The plastic skirt of a hospital robot is made in a front and a rear half, 3 mm thick, which meet in a 1 mm gap up each side; this part hides that gap, takes the first touch of door frames and trolleys, and must let the front half slide off. From the robot's centre plane and the floor, the side starts at 262 mm out and 26 up, leans in by 1.5° to a knee at 257 out and 213 up, rounded to 45 mm, and slopes on to 116 out and 347 up. Screw heads sit 42 mm either side of the gap, nothing may stand more than 300 mm from the centre plane, wards wipe it daily with disinfectant, and 20 are needed a year.

It has to be soft, follow a knee and survive cleaning. A flat strip of EPDM sheet does that without a mould, as it bends round the knee while it is bonded. EPDM stands up well to water-based cleaners.

- **Thickness:** 10 mm along the middle, so it stands well proud of the screw heads and meets a door frame first. It reaches 272 mm from the centre plane.
- **Bending:** round the 45 mm knee the outer face stretches by about 5/50, or 10%, which rubber takes easily.
- **Width:** 50 mm, half on each side of the gap. The edges stay 17 mm from the screws' centres, so a key still reaches them.
- **Length:** about 380 mm, from the skirt's foot to its top edge, so the gap is covered all the way.
- **Bond:** only the rear half is glued, a strip some 24 mm wide. The front half slides in under the free half.
- **Edges:** both long edges are bevelled on the outer face, from 10 mm thick down to 2 mm over the last 20 mm of width, a slope of about 22°. The free edge faces forward, and a square one would be a step 10 mm high: a door frame that the robot brushes in passing would catch it and peel the strap back. On the bevel the frame rides up and presses the rubber down. The 2 mm that remain are about as low as the screw heads. The bevels are cut on the flat strip, before it is bonded, so it still needs no mould.

CAD program (FreeCAD, mm):

```python
"""Seam strap. A rubber bumper over the seam, bonded to the rear shell; the front shell slides in under it."""

import math
import FreeCAD as App
import Part
from FreeCAD import Vector

SHELL_X = 262
SHELL_LOW = 26
SHELL_DRAFT = 1.5
KNEE_Z, KNEE_R, SHELL_TOP, SHELL_TOP_X = 213, 45, 347, 116
KNEE_X = SHELL_X - (KNEE_Z - SHELL_LOW) * math.tan(math.radians(SHELL_DRAFT))
STRAP_W, STRAP_T = 50, 10
BEVEL_W, EDGE_T = 20, 2  # the long edges thin down, so that a door frame rides up and doesn't peel the strap
Y = Vector(0, 1, 0)

top = Vector(SHELL_TOP_X, 0, SHELL_TOP)
knee = Vector(KNEE_X, 0, KNEE_Z)
low = Vector(SHELL_X, 0, SHELL_LOW)
upper_way = (knee - top).normalize()
lower_way = (low - knee).normalize()
out = upper_way.cross(Y)  # away from the shell, square to its upper slope

turn = upper_way.getAngle(lower_way)
setback = KNEE_R * math.tan(turn / 2)  # from the knee's corner to the ends of its arc
upper_run = upper_way * ((knee - top).Length - setback)
lower_run = lower_way * ((low - knee).Length - setback)
center = top + upper_run - out * KNEE_R

# cross-section of the strap at its top end: across the strap, and out from the shell
profile = [
    (-STRAP_W / 2, 0),
    (STRAP_W / 2, 0),
    (STRAP_W / 2, EDGE_T),
    (STRAP_W / 2 - BEVEL_W, STRAP_T),
    (-STRAP_W / 2 + BEVEL_W, STRAP_T),
    (-STRAP_W / 2, EDGE_T),
]
points = [top + Y * y + out * t for y, t in profile]
section = Part.Face(Part.makePolygon(points + points[:1]))

upper = section.extrude(upper_run)
knee_section = section.translated(upper_run)
bend = knee_section.revolve(center, Y, math.degrees(turn))
lower = knee_section.rotated(center, Y, math.degrees(turn)).extrude(lower_run)

result = upper.fuse([bend, lower]).removeSplitter()
Part.show(result)
```
